- Holds and shields the nose camera of a racing drone.
- Datum: the deck at the craft's centre, nose toward −y, z up.
- Two posts, 8 across, stand at (±13.6, −32.8) between the deck and a top plate whose underside is at z = 34. The plate has a V-shaped notch in its front edge, reaching back to y = −35.
- Circuit boards begin at y = −22.
- Camera: body 14 square, 18 long including a lens barrel 13 across and 6 long. An M2 thread in each side, 8 behind the lens front.
- Tilt wanted: 20 to 50 degrees upward, set with a 1.5 mm key on the built craft.
- Gate strikes, vibration, wet grass. No soft plastics can be printed.
- 400 a year.

The shape is a rounded nose on two sleeves, with curved slots inside: work for a printer at this number, in PA12.

The sleeves slide over the posts with 0.4 of play. A seat 1.6 deep at the top of each takes an O-ring of 2 mm cord, which the top plate squeezes, so the mount doesn't rattle.

The lens front sits at y = −45.6, z = 28, and the camera swings about that point, so its view stays in the bore. A hood 18 across rises into the plate's notch. The side screws run in slots 2.4 wide and clamp the camera against cheeks 1.5 thick.

The tilt range is 20 to 50 degrees, as asked, with the hood in the middle at 35. The lower end sets the lens's place. At 20 the screws sit furthest back, at y = −45.6 + 8 cos 20° = −38.1. The key, 1.7 across its corners, reaches back to −37.2 there and passes the post's front at −36.8 by 0.4; with the lens at y = −45 it would foul the post by 0.2. The camera's pocket also stands highest at 20, at z = 32.85 under a roof that ends at 33.6. With the lens 1.5 higher it would break through by 0.75.

The model, in FreeCAD:

```python
"""Camera mount. A nose on two sleeves that slide over the front standoffs. A key reaches the camera's screws ahead of the standoffs at every tilt."""

from math import cos, radians, sin, sqrt, tan

import FreeCAD as App
import Part
from FreeCAD import Vector

BOLT_R = 35.5
STANDOFF_D = 8
STANDOFF_L = 34
FIN_NOTCH_W, FIN_NOTCH_Y = 15, 28
TOP_EDGE = [((15.5, -42), 7), ((24.5, -28), 20), ((19.5, 14), 100), ((22, 36), 8), ((14, 42), 6), ((FIN_NOTCH_W / 2, 38), 4), ((FIN_NOTCH_W / 2, FIN_NOTCH_Y), 2)]  # corners, radii
LENS_NOTCH = ((0, -32.5), 13)
NOSE = [(0, 11, 8.5), (4, 13, 12), (11, 14, 15), (19, 14, 16), (27, 13.5, 13), (33.6, 12.5, 6.5)]
SLEEVE_D, PLAY = 12, 0.4  # the play of the printed fits
RING_ROOM = 1.6
CAMERA_W = 14
LENS_D = 13
LENS_L = 6
CAMERA_SCREW = 8
CAMERA_TILT, LENS_Y, LENS_Z, BEZEL_D, CHEEK = 35, -45.6, 28, 18, 1.5
TILT_MIN, TILT_MAX = 20, 50  # the camera swings about the front of its lens, with its screws in curved slots
BOLT_U, BOLT_V = BOLT_R * cos(radians(22.5)), BOLT_R * sin(radians(22.5))
POSTS = [(x, y) for y in (-BOLT_U, BOLT_U) for x in (-BOLT_V, BOLT_V)]  # bolts that end in standoffs
LENS = App.Placement(Vector(0, LENS_Y, LENS_Z), App.Rotation(Vector(1, 0, 0), -90 - CAMERA_TILT))  # z runs into the camera


def rounded(corners):
    """A flat outline from its corners, each with its radius."""
    points = [Vector(x, y, 0) for (x, y), _ in corners]
    arcs = []
    for i, (_, radius) in enumerate(corners):
        corner = points[i]
        before = (points[i - 1] - corner).normalize()
        after = (points[(i + 1) % len(points)] - corner).normalize()
        half = before.getAngle(after) / 2
        start = corner + before * (radius / tan(half))
        middle = corner + (before + after).normalize() * (radius / sin(half) - radius)
        end = corner + after * (radius / tan(half))
        arcs.append((start, middle, end))
    edges = []
    for arc, following in zip(arcs, arcs[1:] + arcs[:1]):
        edges += [Part.Arc(*arc).toShape(), Part.makeLine(arc[2], following[0])]
    return Part.Wire(edges)


def top_outline():
    """The outline of the top plate, notched at the front for the lens and once more at the back."""
    return rounded([LENS_NOTCH, *TOP_EDGE, *[((-x, y), radius) for (x, y), radius in TOP_EDGE[::-1]]])


def nose_section(z, w, reach):
    """A section of the nose, drawn from its back edge and rounded at the front."""
    r = min(7, reach - 1)
    bulge = r * sin(radians(45))

    def at(x, y):
        return Vector(x, y - BOLT_U, z)

    return Part.Wire(
        [
            Part.makeLine(at(w, 3), at(-w, 3)),
            Part.makeLine(at(-w, 3), at(-w, r - reach)),
            Part.Arc(at(-w, r - reach), at(r - w - bulge, r - reach - bulge), at(r - w, -reach)).toShape(),
            Part.makeLine(at(r - w, -reach), at(w - r, -reach)),
            Part.Arc(at(w - r, -reach), at(w - r + bulge, r - reach - bulge), at(w, r - reach)).toShape(),
            Part.makeLine(at(w, r - reach), at(w, 3)),
        ]
    )


def bore_section(y, z, length, width):
    """A slot along y with round ends, in the frame of the lens."""
    r = width / 2
    low_end, high_end = y - length / 2 + r, y + length / 2 - r
    return Part.Wire(
        [
            Part.makeLine(Vector(r, low_end, z), Vector(r, high_end, z)),
            Part.Arc(Vector(r, high_end, z), Vector(0, high_end + r, z), Vector(-r, high_end, z)).toShape(),
            Part.makeLine(Vector(-r, high_end, z), Vector(-r, low_end, z)),
            Part.Arc(Vector(-r, low_end, z), Vector(0, low_end - r, z), Vector(r, low_end, z)).toShape(),
        ]
    )


def swing_slot(x, width):
    """The curved slot that a camera screw swings along, drawn at x."""
    pivot = Vector(x, LENS_Y, LENS_Z)

    def at(r, tilt):
        return Vector(0, r * cos(radians(tilt)), -r * sin(radians(tilt)))

    near, far = CAMERA_SCREW - width / 2, CAMERA_SCREW + width / 2
    middle = (TILT_MIN + TILT_MAX) / 2
    low_end = at(CAMERA_SCREW, TILT_MIN) + at(width / 2, TILT_MIN - 90)
    high_end = at(CAMERA_SCREW, TILT_MAX) + at(width / 2, TILT_MAX + 90)
    arcs = [
        (at(far, TILT_MAX), at(far, middle), at(far, TILT_MIN)),
        (at(far, TILT_MIN), low_end, at(near, TILT_MIN)),
        (at(near, TILT_MIN), at(near, middle), at(near, TILT_MAX)),
        (at(near, TILT_MAX), high_end, at(far, TILT_MAX)),
    ]
    return Part.Wire([Part.Arc(*[pivot + p for p in arc]).toShape() for arc in arcs])


low, high = (tan(radians(tilt - CAMERA_TILT)) for tilt in (TILT_MIN, TILT_MAX))

mount = Part.makeLoft([nose_section(*section) for section in NOSE], True, False, False, 8)

rim, flare = Vector(BEZEL_D / 2, 0, 0), Vector(11.5, 0, 7)
chord = flare - rim
sagitta = 12 - sqrt(12**2 - (chord.Length / 2) ** 2)
hollow = (rim + flare) * 0.5 + chord.cross(Vector(0, 1, 0)).normalize() * sagitta
profile = Part.makePolygon([flare, Vector(11.5, 0, 12), Vector(0, 0, 12), Vector(0, 0, 0), rim])
profile = Part.Wire(profile.Edges + [Part.Arc(rim, hollow, flare).toShape()])
bezel = Part.Face(profile).revolve(Vector(0, 0, 0), Vector(0, 0, 1), 360)
bezel.Placement = LENS

front = Part.makeBox(200, 200, 100, Vector(-100, -100, -100))
front.Placement = LENS
mount = mount.fuse(bezel).cut(front)

# the bezel rises into the top plate's notch
top_plate = Part.Face(top_outline()).makeOffset2D(PLAY).extrude(Vector(0, 0, 10))
mount = mount.cut(top_plate.translated(Vector(0, 0, STANDOFF_L - PLAY)))

for x, y in POSTS[:2]:
    mount = mount.fuse(Part.makeCylinder(SLEEVE_D / 2, STANDOFF_L, Vector(x, y, 0)))
for x, y in POSTS[:2]:
    mount = mount.cut(Part.makeCylinder((STANDOFF_D + PLAY) / 2, STANDOFF_L, Vector(x, y, 0)))
    mount = mount.cut(Part.makeCylinder(SLEEVE_D / 2 + PLAY, 2 * RING_ROOM, Vector(x, y, STANDOFF_L - RING_ROOM)))

# the bore flares behind the bezel
depth = LENS_L + 1
bore = Part.makeLoft(
    [
        bore_section(0, 0, PLAY + LENS_D + PLAY, LENS_D + PLAY),
        bore_section(depth * (high + low) / 2, depth, PLAY + depth * (high - low) + LENS_D + PLAY, LENS_D + PLAY),
    ],
    True,
)
bore.Placement = LENS
mount = mount.cut(bore)

for tilt in (TILT_MIN, TILT_MAX):  # the camera slides in from behind
    camera = Part.makeBox(
        CAMERA_W + 2 * PLAY,
        30,
        CAMERA_W + PLAY,
        Vector(-CAMERA_W / 2 - PLAY, LENS_L - PLAY, -(CAMERA_W + PLAY) / 2),
    )
    camera.Placement = App.Placement(Vector(0, LENS_Y, LENS_Z), App.Rotation(Vector(1, 0, 0), -tilt))
    mount = mount.cut(camera)

# the land that the screw draws the camera onto, with a lead-in
lead_in = 1.5 * PLAY
land = Part.makeLoft(
    [
        swing_slot(CAMERA_W / 2, 3.6),
        swing_slot(CAMERA_W / 2 + lead_in, 3.6 + 2 * lead_in),
    ],
    True,
    True,
)
head = Part.Face(swing_slot(CAMERA_W / 2 + CHEEK, 4 + PLAY / 2)).extrude(Vector(15, 0, 0))
for cheek_land in (land, land.mirror(Vector(0, 0, 0), Vector(1, 0, 0))):
    mount = mount.fuse(cheek_land)
for cheek_head in (head, head.mirror(Vector(0, 0, 0), Vector(1, 0, 0))):
    mount = mount.cut(cheek_head)
mount = mount.cut(Part.Face(swing_slot(-CAMERA_W, 2 + PLAY)).extrude(Vector(2 * CAMERA_W, 0, 0)))

result = mount.removeSplitter()
Part.show(result)
```
